The lower half of a pool-cleaning robot collects the dirt and carries the wheels, in sun and chlorinated water; 50,000 are needed a year. Measured from the pool floor under the pump's axis, with x toward the tail, the shell meets it at height 67 on a 348 × 270 mm outline, a filter lies at 63, and a round core, tapering from 114 mm at height 71 to 112 at 11, stands in the middle; 46 mm wheels with 19 mm hubs turn on 5 mm pins at (134, ±93, 23), a castor with a 9 mm stem up to 58.5 steers through 20° on a 4 mm pin at x = -158.5, steel bars of 95 × 40 × 20 mm must stay dry at (18, ±91), and flaps close 90 × 18 mm inlets at (83, -45) and (-83, 45). Latches reach under it at height 35, 132 mm either side of the middle, and carry up to 60 N when the flooded robot is lifted. A 5 mm peg on the castor, 13.5 mm behind its pin, reaches up to a selector knob, which clicks into three settings 10° apart and limits the swing. A drain of 14 × 80 mm at (130, 0) has a screen above it and a flap below, and two 64 mm squeegees with 3.4 mm roots are pressed in under the floor at (40, -103) and (-40, 103), 20° askew to x.

So many fixed positions in one piece call for a moulding, and ASA stands the sun and chlorine. The bowl's walls are 3 mm, and the floor's underside is 11 mm above the liner. The central well clears the core by 0.6 to 0.7 mm. It is drafted on both faces, so its wall grows from 2.8 mm at the top to 4.7 at the floor, which lengthens the cooling.

The inlets rise to height 26, a 12 mm dam that keeps settled dirt from running back. Fenders over the rear wheels are part of the bowl. Slides form their 4.95 mm holes, which grip the 5 mm pins.

At the nose a pocket takes the castor. Its pin turns in a 4.2 mm bore 20.5 mm long, and one end of a curved slot in the pocket's roof is the stop for straight ahead. A notched quadrant stands beside it.

Each steel bar has a pocket with 2 mm walls and, on each side, 0.6 mm of play at the rim but only 0.3 at the floor. A bar over 40.6 mm wide won't go down, and hot-rolled flats may measure 40.75, so the bars must be bright drawn. The rim is to be welded shut by ultrasound. Its cover is flat, and two flat faces can't be relied on to weld watertight, so a pointed ridge runs all round the rim, 0.5 mm high and 1 mm wide at its foot, which melts first and spreads between them. Beads 1.6 mm thick, with their undersides at height 35, give the latches their hold.

The model, in CadQuery:

```python
"""Tray."""

import math
import cadquery as cq

WALL = 2.5
DRAFT = 1.0
RIB_DRAFT = 0.7
PILOT, CLEAR, BOSS = 2.3, 3.3, 6.0
SEAM_Z = 67
SEAM_PLAN = (174, 135, 116, 101)
NOSE_BULGE = 2
CLIP_FLARE = 82
CLIP_FOOT_Z = 24
LEDGE_Z, BEAD_Z, BEAD_Y, BEAD_T, RECESS_Y = 37, 35, 131.7, 1.6, 128
HOOK_X = (26, 56)
FLOOR_Z, TRAY_WALL = 11, 3
FLOOR_TOP = FLOOR_Z + TRAY_WALL
TRAY_INSETS = [(FLOOR_Z, 11), (40, 3.8), (SEAM_Z, 0)]
NOSE_SLOTS_Y, NOSE_SLOT_W, NOSE_SLOT_Z = (51, 77), 3.2, 27
NOTCH_HALF, NOTCH_Z, NOTCH_X, NOTCH_R = 18.5, 52, -122, 2.5
NOTCH_FLARE = 4  # the pocket widens behind the notch by this angle
NICK_Y, NICK_INSET = 38, 7.7
SEAT_Z, SEAT_INSET = 63, 4.6  # the filter lies here
WELL_R = 57.6
MOUTH_X, MOUTH_Y, MOUTH, MOUTH_Z = 83, 45, (18, 90), 26
FLAP_SCREW_X = 16.5
FLAP_SCREW_Y = 35
DRAIN_X, DRAIN = 130, (14, 80)
SQUEEGEE_L, SQUEEGEE_ANGLE, SQUEEGEE_ROOT, SQUEEGEE_GRIP, SQUEEGEE_BEVEL = 64, 20, 3.4, 4, 45
BALLAST, BALLAST_X, BALLAST_Y, BALLAST_PLAY, BALLAST_WALL, BALLAST_SPIGOT = (95, 40, 20), 18, 91, 0.6, 2, 1.5
BALLAST_ROOM = 0.7
WELD_RIDGE, WELD_FLANK = (0.5, 1), 43  # high, and wide at its foot; the flanks' angle leaves a flat of 0.07 at the tip
BALLAST_TOP = FLOOR_TOP + BALLAST[2] + BALLAST_ROOM + BALLAST_SPIGOT
SPRUE_Y = 65
SPRUE_D = 6
WHEEL_D = 46
HUB_W = 19
AXLE_Z = WHEEL_D / 2
AXLE_D = 5
AXLE_L = 26
AXLE_GRIP = 0.05
REAR_X, REAR_Y, FENDER_R, FENDER_SKIRT_Z, FENDER_HEEL_R = 134, 93, 28, 12.5, 9
FENDER_SLOPE = 45
FENDER_RIDGE_R = 8
FENDER_INBOARD = (AXLE_L / 2 - 0.7, AXLE_L / 2)  # from the wheel's middle, at the floor and at the filter's seat
STEM_X = -158.5
STEM_D = 9
STEM_TOP = 58.5
STEER = 20
KINGPIN_D = 4
ROOF_Z, TOWER_STEP_Z, TOWER_TOP, TOWER_D = NOTCH_Z + WALL, STEM_TOP + WALL, 79, (15, 9)
SELECTOR_Z = ROOF_Z + 0.4
SELECTOR_H = 5.5
TILLER_R, TILLER_D, FINGER_W, FINGER_STOP_R = 13.5, 5, 4, 19
FINGER_ANGLE = STEER + math.degrees(math.asin((TILLER_D + FINGER_W) / 2 / TILLER_R))
SETTINGS = (0, -STEER / 2, -STEER)
QUADRANT_R = 24.6
TOOTH_DEPTH, NOTCHED_WALL = 1.3, 2.8  # depth of the notches for the selector's tooth, and thickness of the quadrant


def lean(height, angle=DRAFT):
    """How far a drafted face moves over that height."""
    return abs(height) * math.tan(math.radians(angle))


def polar(radius, angle):
    return radius * math.cos(math.radians(angle)), radius * math.sin(math.radians(angle))


def turned(shape, angle):
    """The shape, turned about the z axis."""
    return shape.rotate((0, 0, 0), (0, 0, 1), angle)


def peg(x, y, z0, z1, d, angle=RIB_DRAFT):
    """A round post or hole, d across at z0, that narrows toward z1 by its draft (and widens if that is negative)."""
    base, way = cq.Vector(x, y, z0), cq.Vector(0, 0, z1 - z0)
    if not angle:
        return cq.Workplane(obj=cq.Solid.makeCylinder(d / 2, abs(z1 - z0), base, way))
    return cq.Workplane(obj=cq.Solid.makeCone(d / 2, d / 2 - lean(z1 - z0, angle), abs(z1 - z0), base, way))


def pilot_hole(x, y, mouth, end):
    """For a thread-forming screw; it has its nominal size half way down."""
    return peg(x, y, mouth, end, PILOT + lean(end - mouth, RIB_DRAFT))


def pad_outline(x0, x1, y0, y1, z, r=0, inset=0):
    length, width = abs(x1 - x0) - 2 * inset, abs(y1 - y0) - 2 * inset
    outline = cq.Workplane("XY", origin=((x0 + x1) / 2, (y0 + y1) / 2, z)).rect(length, width).val()
    return outline.fillet2D(max(r - inset, 0.2), outline.Vertices()) if r else outline


def drafted(outline, z0, z1, inset=0, angle=DRAFT):
    """outline(z, inset) at z0, drawn in by its draft toward z1."""
    return cq.Workplane(obj=cq.Solid.makeLoft([outline(z0, inset), outline(z1, inset + lean(z1 - z0, angle))], True))


def pad(x0, x1, y0, y1, z0, z1, r=0, angle=RIB_DRAFT):
    """A rib, pad or pocket with these sides at z0, drafted toward z1."""
    return drafted(lambda z, inset: pad_outline(x0, x1, y0, y1, z, r, inset), z0, z1, 0, angle)


def bow(r0, r1, start, end, z0, z1, angle=RIB_DRAFT):
    """A rib that curves round the z axis between two radii and two angles, drafted toward z1."""
    spread = lean(z1 - z0, angle)
    side = cq.Workplane("XZ").polyline([(r0, z0), (r1, z0), (r1 - spread, z1), (r0 + spread, z1)]).close()
    return turned(side.revolve(end - start, (0, 0, 0), (0, 1, 0)), start)


def tooth(x, y, z0, z1):
    """A right-angled tooth with its point at x, y, toward +y, or the notch for it."""
    depth = TOOTH_DEPTH + 1
    return (
        cq.Workplane("XY", origin=(x, y, z0))
        .polyline([(0, 0), (-depth, -depth), (depth, -depth)]).close()
        .extrude(z1 - z0)
        .edges("|Z").edges(">Y").fillet(0.3)
    )


def both_sides(shape):
    return shape.mirror("XZ", union=True)


def both_ends(shape):
    """The shape, and the same turned half round the pump's axis."""
    return shape.union(turned(shape, 180))


def arch_joint(half, r, straight, top):
    """A three-centre arch: where its corner arc meets its crown, and the crown's radius."""
    a, rise = half - r, top - straight - r
    drop = (a * a - rise * rise) / (2 * rise)
    crown = r + math.hypot(a, drop)
    return (a * crown / (crown - r), straight - drop + drop * crown / (crown - r)), crown


def plan(z, inset=0):
    """The body's outline: flat sides, wide corners, and a gently bowed nose and tail."""
    length, width, nose_r, tail_r = (v - inset for v in SEAM_PLAN)
    outline = cq.Workplane("XY", origin=(0, 0, z)).moveTo(-(length - nose_r - NOSE_BULGE), width)
    for k, r in ((1, tail_r), (-1, nose_r)):
        flat = length - r - NOSE_BULGE
        (y, x), crown_r = arch_joint(width, r, flat, length)
        outline = (
            outline.lineTo(k * flat, k * width)
            .radiusArc((k * x, k * y), r)
            .radiusArc((k * x, -k * y), crown_r)
            .radiusArc((k * flat, -k * width), r)
        )
    return outline.close().val()


def tray_body(wall=0.0):
    """The tray's bowl with a nearly upright pad behind each clip and a recess under it for the hooks, or with a wall the room inside it."""
    body = cq.Workplane(obj=cq.Solid.makeLoft([plan(z, inset + wall) for z, inset in TRAY_INSETS]))
    if wall:
        body = body.cut(cq.Workplane("XY").box(400, 300, 2 * (FLOOR_Z + wall)))
    body = body.faces("<Z").edges().fillet(4.5 - wall)
    half = CLIP_FLARE + 1.5 - wall
    body = body.union(
        drafted(plan, SEAT_Z - 1, LEDGE_Z + wall, 1.2 + wall, 0.7)
        .intersect(pad(-half, half, -150, 150, SEAT_Z, LEDGE_Z - 1, angle=2))
    )
    half = HOOK_X[1] + 4 + wall
    return body.cut(both_sides(pad(-half, half, RECESS_Y - wall, 150, CLIP_FOOT_Z - 4, LEDGE_Z + wall)))


def wheel_arch(r, inboard, outboard, foot=FENDER_SKIRT_Z, spread=0.3):
    """A body over the +y rear wheel, which slopes up to a round ridge. inboard, outboard: how far its sides stand from the wheel's middle at the floor and at the filter's seat."""
    outlines = []
    for y, radius in ((REAR_Y - 15, r + spread), (REAR_Y + 15, r)):
        x, z = polar(radius, 90 - FENDER_SLOPE)
        outline = (
            cq.Workplane("XZ", origin=(REAR_X, y, AXLE_Z))
            .moveTo(radius, 0)
            .lineTo(radius + 0.3, foot - AXLE_Z)
            .lineTo(-radius - 0.3, foot - AXLE_Z)
            .lineTo(-radius, 0)
            .radiusArc((-x, z), radius)
            .lineTo(0, radius / math.cos(math.radians(FENDER_SLOPE)))
            .lineTo(x, z)
            .radiusArc((radius, 0), radius)
            .close().val()
        )
        ridge = max(outline.Vertices(), key=lambda vertex: vertex.Z)
        outlines.append(outline.fillet2D(FENDER_RIDGE_R + radius - FENDER_R, [ridge]))
    between = (
        cq.Workplane("YZ", origin=(REAR_X, 0, 0))
        .polyline([(REAR_Y - inboard[0], 0), (REAR_Y + outboard[0], 0), (REAR_Y + outboard[1], SEAT_Z), (REAR_Y - inboard[1], SEAT_Z)]).close()
        .extrude(r + 5, both=True)
    )
    return cq.Workplane(obj=cq.Solid.makeLoft(outlines, True)).intersect(between)


def fender():
    return (
        wheel_arch(FENDER_R, FENDER_INBOARD, (AXLE_L / 2, AXLE_L / 2))
        .faces("<Z").edges(">X").fillet(FENDER_HEEL_R)
        .faces(">Y").edges().filter(lambda edge: edge.Center().z > AXLE_Z).fillet(2.2)
    )


def wheel_pocket():
    sides = (HUB_W / 2 + 0.8, HUB_W / 2 + 0.1)
    return wheel_arch(FENDER_R - WALL, sides, sides, FLOOR_Z - 3, 0)


def tower_plan(z, inset=0.0):
    """The nose wheel's pocket in plan, open toward the nose."""
    back, flare = NOTCH_X - inset, math.tan(math.radians(NOTCH_FLARE))
    side = [(x, NOTCH_HALF - inset + (x + SEAM_PLAN[0] - 6) * flare) for x in (-200, back)]
    outline = cq.Wire.makePolygon([cq.Vector(x, -y, z) for x, y in side] + [cq.Vector(x, y, z) for x, y in side[::-1]], close=True)
    return outline.fillet2D(8 - inset, [vertex for vertex in outline.Vertices() if vertex.X > -150])


def wheel_tower(z0, z1, inset=0.0, angle=RIB_DRAFT):
    return drafted(tower_plan, z0, z1, inset, angle)


def nose_slots(grow=0.0):
    """The grooves up the lower edge of the nose, or with grow the posts that back them."""
    length, width, r = SEAM_PLAN[:3]
    half = NOSE_SLOT_W / 2 + grow
    groove = pad(-12.5 - grow, 5, -half, half, FLOOR_Z - 1 + 2 * bool(grow), NOSE_SLOT_Z + grow, angle=DRAFT).translate((r, 0, 0))
    inner, outer = (
        turned(groove, 180 - math.degrees(math.asin((y - width + r) / (r - 8)))).translate((-(length - r - NOSE_BULGE), width - r, 0))
        for y in NOSE_SLOTS_Y
    )
    return both_sides(inner.union(outer))


def ballast_pocket(z0, z1, grow=0.0, angle=RIB_DRAFT):
    """The room round a ballast plate that lies about the z axis."""
    x, y = (size / 2 + BALLAST_PLAY + grow for size in BALLAST[:2])
    return pad(-x, x, -y, y, z0, z1, 1 + max(grow, 0), angle)


def weld_ridge():
    """It runs along the middle of a ballast pocket's rim, and melts as the cover is welded on."""
    (high, wide), middle = WELD_RIDGE, BALLAST_WALL / 2
    return ballast_pocket(BALLAST_TOP, BALLAST_TOP + high, middle + wide / 2, WELD_FLANK).cut(
        ballast_pocket(BALLAST_TOP, BALLAST_TOP + 1, middle - wide / 2, -WELD_FLANK)
    )


def squeegee_place(shape):
    """The blade lies outside the rear mouth's lane, and slants in to that mouth's outer end."""
    return turned(shape.translate((0, -SQUEEGEE_L / 2, 0)), SQUEEGEE_ANGLE - 90).translate(
        (MOUTH_X - MOUTH[0] / 2 - 4, -MOUTH_Y - MOUTH[1] / 2 - 2, FLOOR_Z)
    )


def selector_tooth(angle, radius, z0, z1):
    return turned(tooth(0, radius, z0, z1), angle - 90)


def steering_seat():
    """About the kingpin, on the roof of the nose wheel's pocket: the tower, the notched quadrant and the selector's end stop."""
    top, stop = SELECTOR_Z + SELECTOR_H, FINGER_ANGLE + math.degrees(math.asin(FINGER_W / FINGER_STOP_R))
    quadrant = bow(QUADRANT_R, QUADRANT_R + NOTCHED_WALL, -STEER - 8, 8, NOTCH_Z + 1, top, 0.5)
    for angle in SETTINGS:
        quadrant = quadrant.cut(selector_tooth(angle, QUADRANT_R + TOOTH_DEPTH, ROOF_Z, top + 1))
    return (
        peg(0, 0, NOTCH_Z + 1, TOWER_STEP_Z, TOWER_D[0])
        .union(peg(0, 0, TOWER_STEP_Z - 1, TOWER_TOP, TOWER_D[1]))
        .union(quadrant)
        .union(peg(*polar(FINGER_STOP_R, stop), SELECTOR_Z, NOTCH_Z + 1, FINGER_W, -RIB_DRAFT))
        .union(peg(*polar(FINGER_STOP_R, stop), SELECTOR_Z, top, FINGER_W))
    )


def steering_holes():
    """Room for the fork's stem, the kingpin's bearing, and the tiller's slot, whose one end is the stop for straight ahead."""
    half, low, high = TILLER_D / 2 + 0.6, NOTCH_Z - 1, ROOF_Z + 0.01
    start, end = math.degrees(0.58 / TILLER_R), STEER + 3
    return (
        peg(0, 0, low, STEM_TOP, STEM_D + 1.6)
        .union(peg(0, 0, low, TOWER_TOP + 1, KINGPIN_D + 0.2, 0))
        .union(bow(TILLER_R - half, TILLER_R + half, start, end, low, high, 0))
        .union(peg(*polar(TILLER_R, start), low, high, 2 * half, 0))
        .union(peg(*polar(TILLER_R, end), low, high, 2 * half, 0))
    )


mouth_x, mouth_y = MOUTH[0] / 2, MOUTH[1] / 2
flap_x = MOUTH_X + FLAP_SCREW_X

# The room inside goes round the three wheels and the backing of the nose's grooves; the filter lies in a rebate of the rim
sides = (AXLE_L / 2 + 0.8, AXLE_L / 2 + 0.1)
room = (
    tray_body(TRAY_WALL)
    .intersect(drafted(plan, SEAT_Z + 1, FLOOR_Z, SEAT_INSET))
    .cut(both_sides(wheel_arch(FENDER_R + 0.5, sides, sides, FLOOR_Z, 0)))
    .cut(wheel_tower(FLOOR_Z + 1, SEAT_Z + 1, -WALL - 0.1))
    .cut(nose_slots(2))
)
rebate = cq.Workplane(obj=cq.Solid.makeLoft([plan(SEAT_Z, 2.1), plan(SEAM_Z + 1, 1.8)], True))
notch = wheel_tower(FLOOR_Z - 1, NOTCH_Z).faces(">Z").edges().fillet(NOTCH_R)
nick = pad(-200, NOTCH_X, -NICK_Y, NICK_Y, NOSE_SLOT_Z - 8, NOSE_SLOT_Z).cut(drafted(plan, NOSE_SLOT_Z + 1, NOSE_SLOT_Z - 9, NICK_INSET))
tray = (
    tray_body()
    .cut(room)
    .cut(rebate)
    .union(both_sides(fender()))
    .cut(both_sides(wheel_pocket()))
    .cut(notch)
    .cut(nick)
    .cut(nose_slots())
    .cut(wheel_tower(ROOF_Z, SEAT_Z + 1, 0.6, -RIB_DRAFT).intersect(drafted(plan, SEAT_Z + 1, NOTCH_Z, 3.6, 7)))
)

# Well for the core; steering; pockets for the ballast; two suction mouths with the ledges of their flaps
ballast_rim = (
    ballast_pocket(BALLAST_TOP, FLOOR_Z + 1, BALLAST_WALL, -RIB_DRAFT)
    .cut(ballast_pocket(BALLAST_TOP + 1, FLOOR_Z))
    .union(weld_ridge())
    .translate((BALLAST_X, BALLAST_Y, 0))
)
mouth_rim = (
    pad(MOUTH_X - mouth_x - 2.2, MOUTH_X + mouth_x + 2.2, -MOUTH_Y - mouth_y - 2.2, -MOUTH_Y + mouth_y + 2.2, FLOOR_Z + 1, MOUTH_Z, 4)
    .union(pad(flap_x - 1, flap_x + 1, -MOUTH_Y - FLAP_SCREW_Y, -MOUTH_Y + FLAP_SCREW_Y, FLOOR_Z + 1, MOUTH_Z))
)
for k in (1, -1):
    mouth_rim = mouth_rim.union(peg(flap_x, -MOUTH_Y + k * FLAP_SCREW_Y, MOUTH_Z, FLOOR_Z + 1, BOSS, -RIB_DRAFT))
tray = (
    tray.union(peg(0, 0, FLOOR_Z + 1, SEAT_Z, 2 * WELL_R + 7.5, DRAFT + 0.1))
    .union(steering_seat().translate((STEM_X, 0, 0)))
    .union(both_sides(ballast_rim))
    .union(both_ends(mouth_rim))
)

# Sockets that squeeze the squeegees' roots by a seventh, the beads over which the clips snap, and the stub of the sprue
half, slot = SQUEEGEE_L / 2 + SQUEEGEE_GRIP * math.tan(math.radians(SQUEEGEE_BEVEL)) / 2, 0.43 * SQUEEGEE_ROOT
socket = pad(-slot - 2, slot + 2, -half - 2, half + 2, 1, -SQUEEGEE_GRIP, 1.5).cut(pad(-slot, slot, -half, half, -SQUEEGEE_GRIP - 1, 0))
bead = (
    cq.Workplane("XY", origin=(-HOOK_X[1] - 2, BEAD_Y, BEAD_Z))
    .box(2 * (HOOK_X[1] + 2), BEAD_T, LEDGE_Z + 1 - BEAD_Z, centered=False)
    .edges("|X and <Z and >Y").chamfer(0.5)
)
tray = (
    tray.union(both_ends(squeegee_place(socket)))
    .union(both_ends(bead))
    .union(peg(0, SPRUE_Y, FLOOR_Z + 1, FLOOR_Z - SQUEEGEE_GRIP, SPRUE_D, 2))
)

mouth = pad(MOUTH_X - mouth_x, MOUTH_X + mouth_x, -MOUTH_Y - mouth_y, -MOUTH_Y + mouth_y, FLOOR_Z - 0.5, MOUTH_Z + 1, 2)
for k in (1, -1):
    mouth = mouth.union(pilot_hole(flap_x, -MOUTH_Y + k * FLAP_SCREW_Y, MOUTH_Z, FLOOR_TOP))
axle = (
    cq.Workplane("XZ", origin=(REAR_X, REAR_Y, AXLE_Z))
    .circle((AXLE_D - AXLE_GRIP) / 2)
    .extrude(AXLE_L / 2 + 1, both=True)
)
tray = (
    tray.cut(peg(0, 0, SEAT_Z + 1, FLOOR_Z - 1, 2 * WELL_R, DRAFT + 0.1))
    .cut(steering_holes().translate((STEM_X, 0, 0)))
    .cut(both_ends(mouth))
    .cut(pad(DRAIN_X - DRAIN[0] / 2, DRAIN_X + DRAIN[0] / 2, -DRAIN[1] / 2, DRAIN[1] / 2, FLOOR_Z - 1, FLOOR_TOP + 1, 3, 0))
    .cut(both_sides(peg(DRAIN_X - FLAP_SCREW_X, FLAP_SCREW_Y, FLOOR_Z - 1, FLOOR_TOP + 1, CLEAR, 0)))
    .cut(both_sides(axle))
)

result = tray
```
